- Closes the front of a wheeled table's welded base and ties its two side rails together.
- Datum: the side rails' square-cut front ends, at their underside, midway between them.
- Side rails: steel angles 65 x 50 x 6, 533 mm apart over their outer faces. Their 50 mm legs stand up at the outside. Their 65 mm flanges point inwards at the bottom and leave 403 mm between them.
- Caster mounts lie flat under both corners, so nothing may hang below the underside.
- The deck and its arms come down to 115 mm above the underside.
- Each front corner carries up to about 540 N, and uneven floors rack the frame.
- The empty table is rear-heavy and can tip about a line 575 mm behind the datum. Weight at this end helps; up to 5 kg is allowed.
- Indoors, dry. 600 a year, no press dies.

The part has to join two corners and also serve as ballast, so I use a heavy rolled angle, 100 x 50 x 8 in S235, sawn to 533 mm. Its 50 mm leg covers the ends of both side rails, which are welded to it.

The wide flange points backwards between the side rails. It weighs 2.3 kg with its middle 46 mm behind the datum, so it holds the front down with 22.7 N × 0.53 m = 12 N·m. The whole rail weighs 4.0 kg.

Both ends of the flange are coped on the mill, leaving it 402 mm wide. That is 0.5 mm clear of each side rail's flange, so the frame drops together in the jig. Both gaps are then welded shut from above, and only through these welds does the flange brace the corners against racking. An 8 mm radius relief at each inner corner avoids a sharp notch. The underside stays flat for the caster mounts.

The part in CadQuery (millimetres):

```python
"""Front rail. Origin: middle of the leg's lower front edge, 8 mm in front of the side rails' ends; y points backwards, z up."""

import cadquery as cq

PLAY = 0.5  # between the flange and each side rail's flange
BASE_W = 533
RAIL_H = 50
RAIL_W = 65
FRONT_RAIL_W, FRONT_RAIL_T = 100, 8  # angle 100 x 50 x 8, whose flange braces the corners and weighs against the table's heavy rear
COPE_X = BASE_W / 2 - RAIL_W - PLAY
COPE_R = 8


def angle(width, height, t, length):
    return (
        cq.Workplane("YZ")
        .polyline([(0, 0), (width, 0), (width, t), (t, t), (t, height), (0, height)])
        .close()
        .extrude(length / 2, both=True)
    )


cope = (
    cq.Workplane("XY")
    .moveTo(COPE_X, FRONT_RAIL_T)
    .lineTo(COPE_X + BASE_W, FRONT_RAIL_T)
    .lineTo(COPE_X + BASE_W, FRONT_RAIL_T + FRONT_RAIL_W)
    .lineTo(COPE_X, FRONT_RAIL_T + FRONT_RAIL_W)
    .lineTo(COPE_X, FRONT_RAIL_T + 2 * COPE_R)
    .threePointArc((COPE_X - COPE_R, FRONT_RAIL_T + COPE_R), (COPE_X, FRONT_RAIL_T))
    .close()
    .extrude(FRONT_RAIL_T)
)

result = (
    angle(FRONT_RAIL_W, RAIL_H, FRONT_RAIL_T, BASE_W)
    .cut(cope)
    .cut(cope.mirror("YZ"))
)
```
